A small brushed motor drives a drone's rotor through a right-angle gear pair, and this is the motor's gear.

- Shaft: 1 mm across, 5 mm long. Its end lies 9 mm from the rotor's axis, and the motor's face 14 mm.
- Mate: a face gear with 52 teeth between radii 10 and 10.8 mm. Its tooth form will be derived from this part's.
- Ratio: 6.5 to 1, at module 0.4.
- Room: a round tunnel 4.7 mm across, centred on the shaft.
- Load: 1.28 mN m at 32,500 rpm; 3.8 mN m if the rotor is blocked.
- It runs without oil, and is pushed on with a flat ram.
- Four to a craft make 800,000 a year.

A ratio of 6.5 to 52 teeth gives 8 teeth. With so few, standard 20° teeth would be undercut: they need a profile shift of (17 - 8)/17 = 0.53 modules to avoid it. I use 0.5, which leaves the roots thick. The tip diameter is 4.28 mm, so the tunnel has 0.2 mm to spare all round.

Working torque puts 1.28/1.6 = 0.8 N on the teeth, and a blocked rotor 2.4 N. Acetal carries that, runs dry and moulds cleanly at this size.

The bore is 0.97 mm for a press fit on the 1 mm shaft, with 0.75 mm of plastic left under the roots and a chamfer to start it. The gear is 3.5 mm long. Pressed flush with the shaft's end it reaches from 9 to 12.5 mm, which covers the mate's teeth with at least 1 mm over at each side. Small errors in pressing therefore don't matter.

CAD program (CadQuery, mm):

```python
"""Pinion. z = 0 is its chamfered end, which faces the motor, 12.5 mm from the rotor's axis; +z points to that axis.
A flat ram presses it on until the ram meets the end of the motor's shaft; the face gear doesn't mind where it lies along it."""

import math
import cadquery as cq

MODULE = 0.4
PINION_TEETH = 8
PRESSURE = 20
SHIFT = 0.5
PINION_ROOT, PINION_TIP, PINION_L, PINION_BORE = 1.24, 2.14, 3.5, 0.97


def cos(degrees):
    return math.cos(math.radians(degrees))


def tan(degrees):
    return math.tan(math.radians(degrees))


def involute(degrees):
    return tan(degrees) - math.radians(degrees)


def pinion_half_tooth(r):
    """Half the angle that a pinion tooth takes up at this radius, in radians."""
    pitch = MODULE * PINION_TEETH / 2
    angle = math.degrees(math.acos(min(pitch * cos(PRESSURE) / r, 1)))
    return MODULE * (math.pi + 4 * SHIFT * tan(PRESSURE)) / (4 * pitch) + involute(PRESSURE) - involute(angle)


root, base, tip = PINION_ROOT, MODULE * PINION_TEETH / 2 * cos(PRESSURE), PINION_TIP
middle = (base + tip) / 2


def flank(tooth, way, r):
    angle = 2 * math.pi * tooth / PINION_TEETH + way * pinion_half_tooth(r)
    return r * math.cos(angle), r * math.sin(angle)


profile = cq.Workplane("XY").moveTo(*flank(0, -1, root))
for k in range(PINION_TEETH):
    profile = (
        profile.lineTo(*flank(k, -1, base))
        .threePointArc(flank(k, -1, middle), flank(k, -1, tip))
        .lineTo(*flank(k, 1, tip))
        .threePointArc(flank(k, 1, middle), flank(k, 1, base))
        .lineTo(*flank(k, 1, root))
    )
    if k < PINION_TEETH - 1:
        profile = profile.lineTo(*flank(k + 1, -1, root))

pinion = (
    profile.close()
    .extrude(PINION_L)
    .faces("<Z")
    .workplane(origin=(0, 0, 0))
    .cskHole(PINION_BORE, PINION_BORE + 2 * 0.15, 90)
)

result = pinion
```
